Design the bracket that holds a standard servo inside a small robot's joint module.

Measure from the servo's shaft, which is the joint axis, along Y; X forward, Z up. The lugs seat at y = 9, with the case toward -Y. The case is 40.4 x 20 mm, its near end 10.1 mm from the shaft, and its long end points rearward, 32° down. Four M3 lug screws lie 49.5 x 10 mm apart, centred on the case. The lead leaves the near end through a 2 mm grommet, below the lugs.

The module's end plate has its inside at x = -34 and is 2 mm thick. It has slots at y 6.9 to 9.1, z -19.1 to -1.9 (open into a window below -8.5) and -28.1 to -22.9, and M3 clearance holes at z 4.5, y 1 and -6. Another bracket lies on it beyond y = -11.5.

Two flat leads run fore and aft just above and need tying down at x = -9. Forward of the axis, stay within 30 mm of it. Load: 0.4 N m about the shaft, with 6 N across it. Yearly need: 300.

The grommet stands out from the case, so a closed hole of the case's size wouldn't let the servo through. I use an open slot between two fingers: the servo slides in sideways with its lead on and comes to rest on the slot's floor. The slot is 40.7 mm long, 0.15 mm clear at each end.

It is 2 mm 5052 aluminium, laser cut and folded once. Two tenons enter the end plate's slots and fix the height; they stop 0.2 mm short of its outer face. Between them the edge stands back 0.5 mm, so only the flange seats. The flange is 18 mm high, has two M3 threads of four turns, and ends 1 mm from the other bracket. A round relief lets the fold stop above the tenons.

The 6 N acts 34 mm out, so the flange sees about 0.6 N m, near 115 MPa or more at the nearer screw, against a yield of about 160. A 4 mm hole under the top edge takes the cable tie.

The part in build123d (millimetres):

```python
"""Servo plate."""

import math
from build123d import *

PITCH = 72
SHEET = 2
BEND_R = 2  # inside
CORNER_R = 2
HALF = PITCH / 2
FOLD = SHEET + BEND_R  # from the outer face of a wall to where its bend ends
M3_CLEAR = 3.4
SERVO_SLANT = 32
SERVO_Y = 9  # the lugs' seat
CASE_LONG, CASE_WIDE = 40.4, 20
CASE_NOSE = 10.1  # from the axis to the nearer end
CASE_MID = CASE_NOSE - CASE_LONG / 2
LUG_PITCH = (49.5, 10)
PLATE_TOP = 18
PLATE_BACK = -HALF + SHEET  # the flange lies on the inside of the body's end plate
SLOT_PLAY = 0.15  # at each end of the servo's case, which is pushed home on the slot's floor
FINGER_LONG = 9.5  # beyond the slot
FLANGE_EDGE, FLANGE_LOW = -10.5, 0  # its free edge in Y, and its lower edge in Z
FLANGE_SCREWS = [(1, 4.5), (-6, 4.5)]  # Y, Z: tapped M3 in the flange; the screws come through the end plate
TENONS = [(-19, -2), (-28, -23)]  # from and to in Z: they stand in slots of the end plate, and set the servo's height
TENON_SHORT = 0.2
TENON_LEAD_IN = 0.5
SHOULDER_GAP = 0.5  # between the tenons, so that only the flange lies on the end plate
RELIEF = 2  # beside a bend
TIE_AT, TIE_HOLE = (-9, 12.5), 4  # for a cable tie
M3 = 3


def sin(angle):
    return math.sin(math.radians(angle))


def cos(angle):
    return math.cos(math.radians(angle))


def slanted(along, across):
    """X and Z in the module of a place along and across the servo."""
    return along * cos(SERVO_SLANT) - across * sin(SERVO_SLANT), along * sin(SERVO_SLANT) + across * cos(SERVO_SLANT)


def side_plane(y):
    """X and Z at that Y; its normal is -Y."""
    return Plane.XZ.offset(-y)


LUG_HOLES = [(CASE_MID + u * LUG_PITCH[0] / 2, v * LUG_PITCH[1] / 2) for u in (-1, 1) for v in (-1, 1)]


def servo_plate_outline():
    """The servo plate in X and Z. The servo lies in an open slot between two fingers that carry its lugs; the far finger has the tenons."""
    near, far, side = CASE_NOSE + SLOT_PLAY, CASE_NOSE - CASE_LONG - SLOT_PLAY, CASE_WIDE / 2
    root, back, end, tip = PLATE_BACK + FOLD, PLATE_BACK + SHOULDER_GAP, TENON_SHORT - HALF, near + FINGER_LONG
    (upper_low, upper_high), (lower_low, lower_high) = TENONS
    top_end = ((tip - PLATE_TOP * sin(SERVO_SLANT)) / cos(SERVO_SLANT), PLATE_TOP)
    heel = ((side + lower_low * cos(SERVO_SLANT)) / sin(SERVO_SLANT), lower_low)
    round_corners = [top_end, slanted(tip, -side), heel]
    mouth, floor = ([slanted(along, across) for along in (far, near)] for across in (-side, side))
    with BuildSketch() as plate:
        Polygon((root, PLATE_TOP), (root, upper_high), (end, upper_high), (end, upper_low), (back, upper_low), (back, lower_high), (end, lower_high), (end, lower_low),
                heel, mouth[0], *floor, mouth[1], slanted(tip, -side), top_end, align=None)
        for corners, radius in ((round_corners, CORNER_R), (mouth, CORNER_R / 2), (floor, CORNER_R / 4)):
            fillet([v for v in plate.vertices() if any(math.dist((v.X, v.Y), c) < 0.01 for c in corners)], radius)
        chamfer(plate.vertices().group_by(Axis.X)[0], TENON_LEAD_IN)
        with Locations((root, FLANGE_LOW - RELIEF / 2)):
            Circle(RELIEF / 2, mode=Mode.SUBTRACT)  # bend relief
        with Locations(*[slanted(*hole) for hole in LUG_HOLES]):
            Circle(M3_CLEAR / 2, mode=Mode.SUBTRACT)
        with Locations(TIE_AT):
            Circle(TIE_HOLE / 2, mode=Mode.SUBTRACT)
    return plate.sketch


def flange_outline():
    """The servo plate's flange in Y and Z."""
    with BuildSketch() as flange:
        with Locations((FLANGE_EDGE, FLANGE_LOW)):
            Rectangle(SERVO_Y - FOLD - FLANGE_EDGE, PLATE_TOP - FLANGE_LOW, align=Align.MIN)
        fillet(flange.vertices().group_by(Axis.X)[0], CORNER_R)
    return flange.sketch


def bend_section(centre, x_way, y_way):
    """The section of a square bend: the quarter of a ring that lies toward x_way and y_way."""
    with BuildSketch() as bend:
        with Locations(centre):
            Circle(FOLD)
            Circle(BEND_R, mode=Mode.SUBTRACT)
        with Locations((centre[0] + x_way * FOLD, centre[1] + y_way * FOLD)):
            Rectangle(2 * FOLD, 2 * FOLD, mode=Mode.INTERSECT)
    return bend.sketch


with BuildPart() as plate:
    extrude(side_plane(SERVO_Y) * servo_plate_outline(), SHEET, dir=(0, -1, 0))
    extrude(Plane.XY.offset(FLANGE_LOW) * bend_section((PLATE_BACK + FOLD, SERVO_Y - FOLD), -1, 1), PLATE_TOP - FLANGE_LOW, dir=(0, 0, 1))
    extrude(Plane.YZ.offset(PLATE_BACK) * flange_outline(), SHEET, dir=(1, 0, 0))
    with Locations(Plane.YZ.offset(PLATE_BACK + SHEET)), Locations(*FLANGE_SCREWS):
        Hole(M3 / 2, SHEET)

result = plate.part
```
